A robot's aluminium wheel slides on to a keyed 25 mm shaft up to a collar. Something must hold it there from outside, and come off with hand tools when a tyre is changed.

- The wheel's hub has a round recess, 50 mm in diameter and 6 mm deep, with six M4 threads on a 36 mm circle in its floor.
- The shaft ends 1 mm below the recess floor and has an M10 thread in its centre, for a hexagon bolt 16 mm across flats.
- The M4 screws have 7 mm heads.
- The wheel is pushed sideways in turns, with up to about 700 N.
- It is exposed to wet floors and washing.
- Quantity: 40 a year.

The shaft stops 1 mm short of the recess floor, so a flat disc under the centre bolt presses on the wheel and not on the shaft. That clamps the hub against its collar.

The disc is 5 mm S235, 46 mm across, which fits the 50 mm recess and stays 1 mm below the wheel's face. It bridges only 4.5 mm between the bolt's head and the edge of the hub's bore. The bolt's own pull loads it far more than the 700 N: tightened to 25 N m, an M10 pulls with about 25 / (0.2 × 0.010) = 12,500 N, so the disc carries up to 13,200 N. That bends its weakest diameter, through two small holes, with 13,200 × 4.5 / π = 18,900 N mm. The section there is 26 × 5² / 6 = 108 mm³, so the stress is about 175 N/mm², below the 235 at which S235 yields. The usual 50 N m for an 8.8 bolt would nearly double the stress and dish the disc, so the bolt gets 25 N m and medium thread locker.

An 11 mm centre hole passes the M10 bolt. Six 4.5 mm holes match the hub's threads and keep 2.75 mm of metal to the rim. The outline is laser-cut. The small holes are narrower than the plate is thick, so they are drilled to come out clean. The plate is zinc plated.

CAD program (build123d, mm):

```python
"""Hub plate."""

import math
from build123d import *

WASHER_D = 46
WASHER_T = 5
HUB_PCD = 36
CLEAR = {3: 3.4, 4: 4.5, 5: 5.5, 6: 6.6, 8: 9, 10: 11, 14: 15}
CUT = Mode.SUBTRACT
ON_BASE = (Align.CENTER, Align.CENTER, Align.MIN)


def circle_of(pcd, count=4, start=45):
    """Points on a pitch circle."""
    return [(pcd / 2 * math.cos(a), pcd / 2 * math.sin(a)) for a in (math.radians(start + 360 * k / count) for k in range(count))]


def ring(outside, inside, length):
    with BuildPart() as part:
        Cylinder(outside / 2, length, align=ON_BASE)
        Cylinder(inside / 2, length, align=ON_BASE, mode=CUT)
    return part.part


HUB_HOLES = circle_of(HUB_PCD, 6, 30)

with BuildPart() as plate:
    add(ring(WASHER_D, CLEAR[10], WASHER_T))
    with Locations(*HUB_HOLES):
        Hole(CLEAR[4] / 2)

result = plate.part
```
